- Carries the motor of a valve actuator, sets its spur gears' centres and keeps the worm's bearing in. Positions are (y, z) in mm on the housing's machined floor, which is the datum for depth.
- Motor at (-95, 61): 80 mm across, 1.9 kg, hanging 105 mm behind the floor in a 90 mm opening. Spigot 23.96 x 3; four M4 threads on a 30 mm radius, at 45° to the axes.
- Idler's flanged bush at (-63.1, 58.0): 8 mm outside, 3 mm long under its flange.
- Worm at (-36, 75): bearing 28 mm outside, flush with the floor. Its inner ring, 17 mm across, turns. Thrust 1.2 kN towards the plate.
- Housing: M5 threads at (-137, 88), (-137, 34), (-52, 87) and (-19.5, 64); 4 mm dowels at (-46, 60.3) and (-26, 60.3).
- A gear 52 mm across turns on the worm's axis, 10 mm in front of the floor.
- 3,000 a year; vibrating pipes.

The motor enters through an opening wider than itself, so something flat must bridge that opening. One plate does this and also holds the idler and the bearing. It is laser cut from mild steel, drilled and reamed in a jig, and zinc plated.

- **Thickness:** 4 mm. It holds the motor's 3 mm spigot and the idler's 3 mm bush. With M5 heads 5 mm high it comes to 9 mm, which leaves 1 mm under the gear.
- **Centres:** the 24 mm motor hole and the 8 mm bush hole share the plate with two 4.05 mm dowel holes. The dowels, not the screws in their 5.5 mm holes, set the gears' places.
- **Bearing:** a 22 mm hole clears the turning inner ring and laps 3 mm over the outer ring's edge. The 1.2 kN thrust goes mainly to the two M5 screws 20 mm either side, about 0.6 kN each.
- **Motor screws:** four countersunk M4, put in from the gear side, so motor and plate go in as one unit.

The model, in OpenSCAD:

```openscad
// Motor plate.

$fn = 96;
eps = 0.01;

function polar(r, angle, centre = [0, 0]) = centre + r * [cos(angle), sin(angle)];
function bearing_of(a, b) = atan2(b[1] - a[1], b[0] - a[0]);

MOTOR_AT = [-95, 61];
SPUR_M = 0.8;
PINION_N = 17;
SPUR_N = 63;
WORM_AT = [-36, 75];
SPUR_CENTRES = SPUR_M * (PINION_N + SPUR_N) / 2;
DOWEL_SLIP = 4.05;
PLATE_T = 4;
PLATE_SCREWS = [[-137, 88], [-137, 34], [-52, 87], [-19.5, 64]];
PLATE_DOWELS = [[-46, 60.3], [-26, 60.3]];
MOTOR_SCREWS = [for (a = [45:90:315]) polar(30, a, MOTOR_AT)];
MOTOR_SCREW_R = 2.25;
MOTOR_SCREW_SINK_R = 4.5;

IDLER_AT = polar(
    SPUR_CENTRES,
    bearing_of(MOTOR_AT, WORM_AT) - acos(norm(WORM_AT - MOTOR_AT) / 2 / SPUR_CENTRES),
    MOTOR_AT
);

function xy(p) = [p[0], p[1]];
function unit(v) = v / norm(v);

// Centre of the arc of radius r that rounds corner p between its neighbours a and b.
function round_centre(a, p, b, r) =
    let (u = unit(a - p), v = unit(b - p))
    p + r * (u + v) / abs(cross(u, v));

// A convex face through [u, v, r] points; r rounds that corner.
module outline(points) {
    n = len(points);
    hull()
        for (i = [0:n - 1])
            translate(round_centre(xy(points[(i + n - 1) % n]), xy(points[i]),
                                   xy(points[(i + 1) % n]), points[i][2]))
                circle(r = points[i][2]);
}

module drill(places, d, depth) {
    for (p = places)
        translate([p[0], p[1], -eps])
            cylinder(d = d, h = depth + 2 * eps);
}

// 90 degree countersink, open at the top face z = top.
module countersink_hole(r, sink_r, top) {
    translate([0, 0, -eps])
        cylinder(r = r, h = top + 2 * eps);
    translate([0, 0, top - (sink_r - r)])
        cylinder(r1 = r, r2 = sink_r + eps, h = sink_r - r + eps);
}

module plate_outline() {
    outline([
        [-142.5, 28.5, 5.5],
        [-62, 28.5, 6],
        [-12, 62, 5.5],
        [-21, 93.5, 6],
        [-142.5, 93.5, 5.5]
    ]);
}

module plate() {
    difference() {
        linear_extrude(height = PLATE_T)
            plate_outline();
        drill(PLATE_SCREWS, 5.5, PLATE_T);
        drill(PLATE_DOWELS, DOWEL_SLIP, PLATE_T);
        drill([MOTOR_AT], 24, PLATE_T);
        drill([WORM_AT], 22, PLATE_T);
        drill([IDLER_AT], 8, PLATE_T);
        for (p = MOTOR_SCREWS)
            translate(p)
                countersink_hole(MOTOR_SCREW_R, MOTOR_SCREW_SINK_R, PLATE_T);
    }
}

plate();
```
